- At the tail of a chip conveyor, two plain or toothed wheels turn the belt's side chains round. This is one of them.
- Datum: the axle's axis and the chain's middle plane; "inward" is toward the belt's centreline.
- Chain: pitch 31.75, rollers 19.05 across and 9.7 wide, on pins that pass about 41 from the axis. Its side bars, 16 high at the pins and 10 at the waist, must not rub. It wanders 1.5 to each side.
- The belt's side walls come within 9 of the middle plane, and sweep to 30 from the axis.
- Two sealed bearings, 25 x 47 x 12, run on a fixed axle, one in the chain's middle plane and one inward of it. Fixed collars 46 across stand at both ends.
- Load: 7,800 N, if a jam on the return run hangs on one chain with 3,900 N in each strand. About 4 rpm.
- Wet with coolant and packed with fine chips.
- 400 a year.

Fine chips decide the tread: teeth would press them into the links, so the wheel is plain. It is turned from C45.

- **Tread.** At 63 across it carries the rollers, while the waisted side bars pass about 1.3 above it. It reaches 7 inward, as a roller that has wandered needs 4.85 + 1.5 = 6.35. From 9 inward it would meet the belt's side walls.
- **Hub.** Beyond the tread it steps down to 55. Its radius of 27.5 passes under the walls, which sweep to 30.
- **Bore.** One straight bore of 47, with a press fit, takes both bearings. They are pushed in from each end against a circlip in a central groove. The outer one lies right under the chain, with 8 of steel between it and the tread.
- **Lips.** The bore runs on 4 past each bearing and over the 46 mm collars. The gap of 0.5 is filled with grease to keep fines from the seals.

The model, in CadQuery:

```python
"""Tail idler. Plain, as teeth would pack chips into the links. The tread carries the rollers wherever the chain wanders."""

import cadquery as cq

IDLER_D, IDLER_HUB, TREAD_IN, HUB_ROOT = 63, 55, 7, 2  # the tread ends TREAD_IN inside the chain's middle, clear of the belt's side walls
LEAD_IN = 0.5
TAIL_BEARING_W = 12
IDLER_BORE = 46.985
IDLER_LIP = 4
CLIP_D = 49.5
CLIP_T = 1.75
CLIP_GROOVE_W = 1.85
IDLER_BACK, IDLER_L = -TAIL_BEARING_W / 2 - IDLER_LIP, 2 * (TAIL_BEARING_W + IDLER_LIP) + CLIP_T

idler = (
    cq.Workplane("XY", origin=(0, 0, IDLER_BACK))
    .circle(IDLER_D / 2)
    .extrude(TREAD_IN - IDLER_BACK)
    .faces(">Z")
    .workplane()
    .circle(IDLER_HUB / 2)
    .extrude(IDLER_BACK + IDLER_L - TREAD_IN)
)
idler = idler.edges(cq.selectors.RadiusNthSelector(0)).edges("<Z").fillet(HUB_ROOT)
idler = idler.faces(">Z").workplane().hole(IDLER_BORE)
idler = idler.faces("<Z or >Z").edges().chamfer(LEAD_IN)
idler = idler.edges(cq.selectors.RadiusNthSelector(-1)).edges(">Z").chamfer(LEAD_IN)

# both bearings are pressed in against a circlip
clip_groove = (
    cq.Workplane("XY", origin=(0, 0, IDLER_BACK + IDLER_L / 2 - CLIP_GROOVE_W / 2))
    .circle(CLIP_D / 2)
    .extrude(CLIP_GROOVE_W)
)

result = idler.cut(clip_groove)
```
